Flat seal between a servo motor's housing and the hollow foot of its power connector. Sizes in mm from the connector's middle.
- It lies in a recess 36.4 square and 0.8 deep in the foot; metal stops the joint there.
- The foot's hollow is 32.4 square, with a boss 7.4 across round each screw, so along the sides the foot presses only the gasket's outer 2 mm.
- Four M3 screws pass through, 27 apart in a square.
- Three things stand on the housing inside it and must stay clear: a cable grommet 16.6 x 9, its middle 10.5 to the rear, an earth lug 6 across, 11.5 to one side and 3 to the rear, and a pin's head 5.2 across, 10 to the front.
- Water at IP67 outside, housing up to 110 °C.
- 10,000 a year, fitted by hand.

The recess sets the thickness: a 1 mm sheet squeezed to 0.8 mm loses a fifth, enough to seal without crushing. FKM stands 110 °C for years. A flat outline needs only a steel-rule die.

The width of the band is settled from inside. The grommet reaches 10.5 + 4.5 = 15 mm from the middle, so the opening's edge lies at 15.65 mm and leaves a band 2.5 mm wide. The same 2.5 mm runs round each screw hole, which gives the gasket a rounded lobe in each corner. The lug's ring, reaching 14.5 mm, clears, and so does the pin's head at 12.6 mm.

The grommet needs those 0.65 mm once the joint is closed. The rubber squeezed out from under the foot, 2 x 0.2 = 0.4 mm² in section, can push the 1 mm thick edge inward by up to 0.4 mm, which leaves about 0.25 mm. A band 3.05 mm wide would start only 0.1 mm from the grommet and run onto it. At 2.5 mm the band still covers all that the foot presses.

Only one side needs the room for the grommet, but I make all four sides alike. The fitter can then lay the gasket in any way round.

CAD program (CadQuery, mm):

```python
"""Pedestal gasket."""

import cadquery as cq

GASKET_W = 36.3
GASKET_CORNER = 3
GASKET_WEB = 2.5  # keeps the squeezed edge off the grommet
GASKET_T = 1  # free
POWER = dict(holes=27, hole=3.2)


def gasket_opening():
    side, lobe = GASKET_W / 2 - GASKET_WEB, POWER["holes"] / 2 - POWER["hole"] / 2 - GASKET_WEB
    return (
        cq.Workplane("XY")
        .rect(2 * side, 2 * lobe)
        .extrude(GASKET_T)
        .union(cq.Workplane("XY").rect(2 * lobe, 2 * side).extrude(GASKET_T))
        .edges("|Z")
        .filter(lambda e: max(abs(e.Center().x), abs(e.Center().y)) < lobe + 0.01)
        .fillet(POWER["hole"] / 2 + GASKET_WEB)
        .edges("|Z")
        .filter(lambda e: max(abs(e.Center().x), abs(e.Center().y)) > side - 0.01)
        .fillet(1.5)
    )


gasket = (
    cq.Workplane("XY")
    .rect(GASKET_W, GASKET_W)
    .extrude(GASKET_T)
    .edges("|Z")
    .fillet(GASKET_CORNER)
    .cut(gasket_opening())
)
holes = (
    cq.Workplane("XY")
    .rarray(POWER["holes"], POWER["holes"], 2, 2)
    .circle(POWER["hole"] / 2)
    .extrude(GASKET_T)
)

result = gasket.cut(holes)
```
